Design the base plate of a stand that holds a heavy exciter over the tail of a lever.

- Datum: the plate's middle on a concrete floor, with y to the rear.
- Four square tubes, 75 mm, are welded on. Their middles are at x = ±313.5, y = -282 and 274. The front ones lean, so they cover 88 mm along y.
- The lever's tail comes in from the front on x = 0 and ends at y = 16. In a hard stop it dips to about 20 mm above the floor. With its fork it is 86 mm wide.
- The floor takes M16 anchors with washers of 50 mm.
- In a stop the exciter pushes or pulls with 22 kN, 18 degrees from upright. The line of force meets the floor at y = -82.

Twenty plates a year are needed.

All four legs must stand on one flat piece, or welding would pull them out of place, yet the lever's tail needs the space in the middle. That gives a U: S235 plate, 720 x 670 x 20 mm, with an opening 420 mm wide that runs 540 mm in from the front. The tail can dip to the plate's own level without touching it. The opening's inner corners have a radius of 30 mm, so no sharp notch sits where the U would bend.

The outline leaves about 9 mm beside the legs for their welds. Anchor holes of 18 mm at x = ±245 and y = ±295 keep the washers clear of legs and opening.

The line of force falls well inside the anchors. The front pair takes (295 + 82) / 590, or 64%, of the upright pull of 21 kN: 6.7 kN an anchor. Laser cutting makes outline and holes together.

The model, in build123d:

```python
"""Stand plate."""

from build123d import *

PLATE_T = 20
ANCHOR_HOLE = 18
STAND_PLATE = (720, 670)
STAND_GAP = (420, 540)
STAND_ANCHORS = (490, 590)
SIDES = (-1, 1)
CORNERS = [(sx, sy) for sy in SIDES for sx in SIDES]


def four(pitch, centre=(0, 0)):
    return [(centre[0] + sx * pitch[0] / 2, centre[1] + sy * pitch[1] / 2) for sx, sy in CORNERS]


def holes(d, points):
    """Round holes in the open sketch."""
    with Locations(*points):
        Circle(d / 2, mode=Mode.SUBTRACT)


with BuildPart() as base:
    with BuildSketch():
        RectangleRounded(*STAND_PLATE, 5)
        with Locations((0, -STAND_PLATE[1] / 2)):
            RectangleRounded(STAND_GAP[0], 2 * STAND_GAP[1], 30, mode=Mode.SUBTRACT)  # room for the lever's tail
        holes(ANCHOR_HOLE, four(STAND_ANCHORS))
    extrude(amount=PLATE_T)

result = base.part
```
